One half of a small gearmotor's housing, on the side that bolts to a bracket. Origin: output axis, in the plane where the halves meet; x runs to the motor, z to the wheel. The bracket's face is at z = -9.3, with M3 screws at (21, ±8.75). The bracket reaches x = 31, but a notch, 8.4 mm wide at its root and centred on y = 0, cuts it back to x = 27.6 and leaves room for a hook. The output shaft, about 5.5 mm across, turns here at 190 rpm with 7 N on it. A fixed 2 mm steel pin stands at x = 11.25, its foot at z = -8.2. A gear on the pin rests at z = -4.3, one on the shaft at -4.4; the largest gear has a radius of 9.45. The motor, 20.1 mm across and 15.1 over flats that face ±z, lies on the x axis with its face at x = 25.8 and a 6.15 mm nose. A soft strap, 0.8 thick, holds it by a 5 x 6.5 window that starts at x = 31.9 as moulded, and is stretched 0.4 mm to reach its hook. Output: 40,000 a year.

Parting the housing through the motor's axis lets the mould open straight and the gears be laid in. ABS holds its size and takes tapping screws. The walls round the gears are 1.2 mm, drafted 0.6 degrees.

Two bosses rise from the floor. The shaft's stops 0.1 mm under its gear and gives 4.5 mm of bearing, with 0.2 mm of play. The pin's stops 0.05 mm under its gear and holds the pin over 3.55 mm, after its lead-in. A collar 12.5 mm long takes half the motor, and its flat keeps the motor from turning. The hook outside has a 0.9 mm gap for the strap, and a window under its lip lets the mould form it without a slide.

Four pegs, 3 mm high, locate the other half; the bosses under the two larger are cored from outside against sinks. Two 1.4 mm pilot holes take 1.7 mm screws. A nose tab has a 2 mm hole.

CAD program (FreeCAD, mm):

```python
"""Gear case. The half toward the bracket, with the pegs and the screws' pilot holes."""

import FreeCAD as App
import Part
from FreeCAD import Vector
from math import atan, atan2, cos, pi, radians, sin, sqrt, tan

DRAFT = 1  # degrees, on the cores behind the larger pegs; the walls have BOX_DRAFT
PLAY = 0.2  # on the diameter of moulded running fits
SEAT_PLAY = 0.05  # a side, where one piece only locates another
THRUST_GAP, END_PLAY = 0.05, 0.15  # under the gear on the pin, and twice that under the shaft's; how far the cut for the motor's seat runs past z = 0
LEAD_IN = 0.3
BOX_L, BOX_H, BOX_W, BOX_WALL, BOX_CORNER, BOX_EDGE = 37, 22.4, 18.6, 1.2, 4, 0.4
BOX_DRAFT = 0.6
BOX_NOSE = -BOX_H / 2
BOX_END = BOX_NOSE + BOX_L
BOX_SIDE = BOX_W / 2
BOX_FLOOR = BOX_SIDE - BOX_WALL
MOUNT_X, MOUNT_Y, MOUNT_HOLE, MOUNT_BOSS_D = 21, 8.75, 3.1, 5.2  # for M3
TAB_L, TAB_W, TAB_T, TAB_HOLE = 5, 5, 2.6, 2
COLLAR_L, COLLAR_D, COLLAR_WALL, COLLAR_BLEND = 12.5, 22.2, 0.9, 2.5
COLLAR_END = BOX_END + COLLAR_L
HOOK_X, HOOK_L, HOOK_W, HOOK_LIP, HOOK_GAP, HOOK_T, HOOK_WINDOW = 31.5, 3.2, 4.8, 0.8, 0.9, 1, 1.2
PEG_AT, PEG_D, PEG_L, PEG_BOSS_D, PEG_CORE_D = 8.2, 1.8, 3, 3.6, 1.4
CASE_SCREW_X, CASE_SCREW_Y, CASE_SCREW_BOSS_D = 23.3, 5.3, 4.4
CASE_SCREW_PILOT = 1.4
END_PEG_X, END_PEG_Y, END_PEG_D = 24, 8.8, 1.4  # the pair of pegs at the motor's end
MARK_D = 2
MARK_DEPTH = 0.1
CASE_MARK_AT = (3.5, 3)
PIN_FOOT = -8.2
PIN_SEAT_D = 2.02
PIN_BOSS_D = 4.4
SHAFT_BOSS_D = 7.8
CROWN_PINION_COUNT, IDLER_COUNT, IDLER_MODULE = 9, 36, 0.5
PIN_X = IDLER_MODULE * (CROWN_PINION_COUNT + IDLER_COUNT) / 2
CROWN_BACK = -4.3
IDLER_FOOT = -4.4
SHAFT_D = 5.4
SHAFT_OUT = 9
SHAFT_FLAT_L = 8
SHAFT_END = BOX_SIDE + SHAFT_OUT
SHAFT_SHOULDER = SHAFT_END - SHAFT_FLAT_L
MOTOR_D = 20.1
MOTOR_FLATS = 15.1
MOTOR_NOSE_D = 6.15
COLLAR_FLAT = MOTOR_FLATS / 2 + SEAT_PLAY + COLLAR_WALL
X, Z = Vector(1, 0, 0), Vector(0, 0, 1)


def lean(height, angle=DRAFT):
    """How far a drafted wall leans over that height."""
    return height * tan(radians(angle))


def journal(z):
    """The output shaft's radius at z of the finished part, where z is negative; the shaft is drafted, and thinner toward the bracket."""
    return SHAFT_D / 2 + lean(SHAFT_SHOULDER + z, BOX_DRAFT)


def both_sides(x, y, z=0):
    return Vector(x, y, z), Vector(x, -y, z)


def lead_in(diameter, mouth, way):
    """What a chamfer takes from the mouth of a bore, which runs that way from there."""
    return Part.makeCone(diameter / 2 + LEAD_IN, diameter / 2 - LEAD_IN, 2 * LEAD_IN, mouth, way)


def block(bottom, top, height, z=0):
    """A block with leaning walls, up from z. Its bottom and top are given as first x, last x and half the width."""
    x1, x2, y = bottom
    top_x1, top_x2, top_y = top
    wedge = Part.makeWedge(x1, z, -y, -top_y, top_x1, x2, z + height, y, top_y, top_x2)
    return wedge.rotated(Vector(), X, 90)


def drafted_box(inset, height):
    """The box's outline, inset and drafted, up from z = 0. The corners at the nose are round."""
    slope = lean(height, BOX_DRAFT)
    nose, end, side = BOX_NOSE + inset, BOX_END - inset, BOX_H / 2 - inset
    radius = BOX_CORNER - inset
    x, y = nose + radius, side - radius
    body = block((x, end, side), (x, end - slope, side - slope), height)
    front = block((nose, x, y), (nose + slope, x, y), height)
    corners = [
        Part.makeCone(radius, radius - slope, height, centre, Z, 90).rotated(centre, Z, turn)
        for centre, turn in zip(both_sides(x, y), (90, 180))
    ]
    return body.multiFuse([front] + corners).removeSplitter()


def collar_section(diameter, flat, x, blend=0):
    """The collar across x: round, with flats toward +z and -z."""
    radius = diameter / 2
    # Centre of the blend, and where the blend meets the round
    z = flat - blend
    y = sqrt((radius - blend) ** 2 - z ** 2)
    round_y, round_z = y * radius / (radius - blend), z * radius / (radius - blend)

    half = [Part.Arc(Vector(x, round_y, -round_z), Vector(x, radius, 0), Vector(x, round_y, round_z)).toShape()]
    flat_edge = Part.LineSegment(Vector(x, y, flat), Vector(x, -y, flat)).toShape()
    if blend:
        angle = (atan2(z, y) + pi / 2) / 2
        mid_y, mid_z = y + blend * cos(angle), z + blend * sin(angle)
        half += [
            Part.Arc(Vector(x, round_y, round_z), Vector(x, mid_y, mid_z), Vector(x, y, flat)).toShape(),
            flat_edge,
            Part.Arc(Vector(x, -y, flat), Vector(x, -mid_y, mid_z), Vector(x, -round_y, round_z)).toShape(),
        ]
    else:
        half.append(flat_edge)
    return Part.Wire(half + [edge.rotated(Vector(), X, 180) for edge in half])


def motor_seat(x, wider=0):
    """The room that the collar leaves for the motor's can, across x."""
    return collar_section(MOTOR_D + 2 * (SEAT_PLAY + wider), MOTOR_FLATS / 2 + SEAT_PLAY + wider, x)


def housing_half(shaft_boss, pin_boss):
    """What both halves share, above the face z = 0 at which they meet. The two inner bosses end at the given heights."""
    half = drafted_box(0, BOX_SIDE)
    half = half.makeFillet(BOX_EDGE, [e for e in half.Edges if e.CenterOfMass.z > BOX_SIDE - 0.01])

    # Collar, which takes the motor by its flats
    collar = Part.Face(collar_section(COLLAR_D, COLLAR_FLAT, BOX_END - BOX_WALL, COLLAR_BLEND)).extrude(X * BOX_L)
    collar = collar.common(block((0, COLLAR_END, BOX_H), (0, COLLAR_END - lean(BOX_SIDE, BOX_DRAFT), BOX_H), BOX_SIDE))
    half = half.fuse(collar).removeSplitter()
    seat = Part.Face(motor_seat(BOX_END - BOX_WALL)).extrude(X * BOX_L)
    seat = seat.common(block(
        (BOX_END - lean(END_PLAY, BOX_DRAFT), BOX_END + BOX_L, BOX_H),
        (BOX_END + lean(BOX_SIDE - END_PLAY, BOX_DRAFT), BOX_END + BOX_L, BOX_H),
        BOX_SIDE, -END_PLAY))
    half = half.cut(seat)
    half = half.cut(Part.makeLoft([motor_seat(COLLAR_END - 2 * LEAD_IN), motor_seat(COLLAR_END, LEAD_IN)], True, True))

    # Nose tab
    tab = Part.makeBox(TAB_L + BOX_WALL, TAB_W, TAB_T / 2, Vector(BOX_NOSE - TAB_L, -TAB_W / 2, 0))
    tab = tab.makeFillet(BOX_EDGE, [e for e in tab.Edges if abs(e.CenterOfMass.z - TAB_T / 4) < 0.01])
    tab = tab.cut(Part.makeCylinder(TAB_HOLE / 2, TAB_T / 2, Vector(BOX_NOSE - TAB_L / 2, 0, 0)))
    half = half.fuse(tab).removeSplitter()

    # Gear room, and in it the bosses of shaft, pin, pegs and screws
    room = drafted_box(BOX_WALL, BOX_FLOOR)
    bosses = [
        ([Vector(0, 0, shaft_boss)], SHAFT_BOSS_D),
        ([Vector(PIN_X, 0, pin_boss)], PIN_BOSS_D),
        (both_sides(-PEG_AT, PEG_AT), PEG_BOSS_D),
        (both_sides(MOUNT_X, MOUNT_Y), MOUNT_BOSS_D),
        (both_sides(CASE_SCREW_X, CASE_SCREW_Y), CASE_SCREW_BOSS_D),
        (both_sides(END_PEG_X, END_PEG_Y), PEG_BOSS_D),
    ]
    for places, diameter in bosses:
        for place in places:
            height = BOX_SIDE - place.z
            room = room.cut(Part.makeCone(diameter / 2, diameter / 2 + lean(height, BOX_DRAFT), height, place))
    half = half.cut(room)

    # Bearing bore, mounting holes, lead-ins and the seat of the motor's nose
    slope = lean(BOX_SIDE, BOX_DRAFT)
    bore = journal(0) + PLAY / 2
    half = half.cut(Part.makeCone(bore, bore - slope, BOX_SIDE))
    for place in both_sides(MOUNT_X, MOUNT_Y):
        half = half.cut(Part.makeCone(MOUNT_HOLE / 2 + slope, MOUNT_HOLE / 2, BOX_SIDE, place))
    half = half.cut(lead_in(2 * journal(-shaft_boss) + PLAY, Vector(0, 0, shaft_boss), Z))
    half = half.cut(lead_in(PIN_SEAT_D, Vector(PIN_X, 0, pin_boss), Z))
    half = half.cut(Part.makeCylinder(MOTOR_NOSE_D / 2 + SEAT_PLAY, 4 * BOX_WALL, Vector(BOX_END - 2 * BOX_WALL, 0, 0), X))
    half = half.cut(lead_in(MOTOR_NOSE_D + 2 * SEAT_PLAY, Vector(BOX_END, 0, 0), -X))

    # Hook for the strap, with a window under its lip for the mould
    rise = HOOK_GAP + HOOK_T
    top = COLLAR_FLAT + rise
    y = -HOOK_W / 2
    points = [
        Vector(HOOK_X + HOOK_L, y, COLLAR_FLAT),
        Vector(HOOK_X, y, COLLAR_FLAT),
        Vector(HOOK_X, y, top - HOOK_T),
        Vector(HOOK_X - HOOK_LIP, y, top - HOOK_T),
        Vector(HOOK_X - HOOK_LIP, y, top),
        Vector(HOOK_X, y, top),
    ]
    # The back is an arc that leaves the top level
    radius = (HOOK_L ** 2 + rise ** 2) / (2 * rise)
    angle = atan(rise / HOOK_L)
    middle = Vector(HOOK_X + radius * sin(angle), y, top - radius + radius * cos(angle))
    back = Part.Arc(points[-1], middle, points[0]).toShape()
    hook = Part.Face(Part.Wire(Part.makePolygon(points).Edges + [back])).extrude(Vector(0, HOOK_W, 0))
    half = half.fuse(hook).removeSplitter()
    half = half.cut(Part.makeBox(HOOK_WINDOW, HOOK_W, COLLAR_FLAT, Vector(HOOK_X - HOOK_WINDOW, -HOOK_W / 2, 0)))
    return half.removeSplitter()


case = housing_half(2 * THRUST_GAP - IDLER_FOOT, THRUST_GAP - CROWN_BACK).rotated(Vector(), X, 180)
pegs = [Part.makeCylinder(PEG_D / 2, PEG_L, place) for place in both_sides(-PEG_AT, PEG_AT)]
pegs += [Part.makeCylinder(END_PEG_D / 2, PEG_L, place) for place in both_sides(END_PEG_X, END_PEG_Y)]
case = case.multiFuse(pegs).removeSplitter()
case = case.makeChamfer(LEAD_IN, [e for e in case.Edges if e.CenterOfMass.z > PEG_L - 0.01])
for place in both_sides(-PEG_AT, PEG_AT, -BOX_SIDE):
    case = case.cut(Part.makeCone(PEG_CORE_D / 2, PEG_CORE_D / 2 - lean(BOX_SIDE - PEG_L), BOX_SIDE - PEG_L, place))
for place in both_sides(CASE_SCREW_X, CASE_SCREW_Y):
    case = case.cut(Part.makeCone(CASE_SCREW_PILOT / 2, CASE_SCREW_PILOT / 2 - lean(BOX_FLOOR, BOX_DRAFT), BOX_FLOOR, place, -Z))
case = case.cut(Part.makeCylinder(PIN_SEAT_D / 2, -PIN_FOOT, Vector(PIN_X, 0, PIN_FOOT)))
case = case.cut(Part.makeCylinder(MARK_D / 2, MARK_DEPTH, Vector(*CASE_MARK_AT, -BOX_SIDE)))

result = case.removeSplitter()
Part.show(result)
```
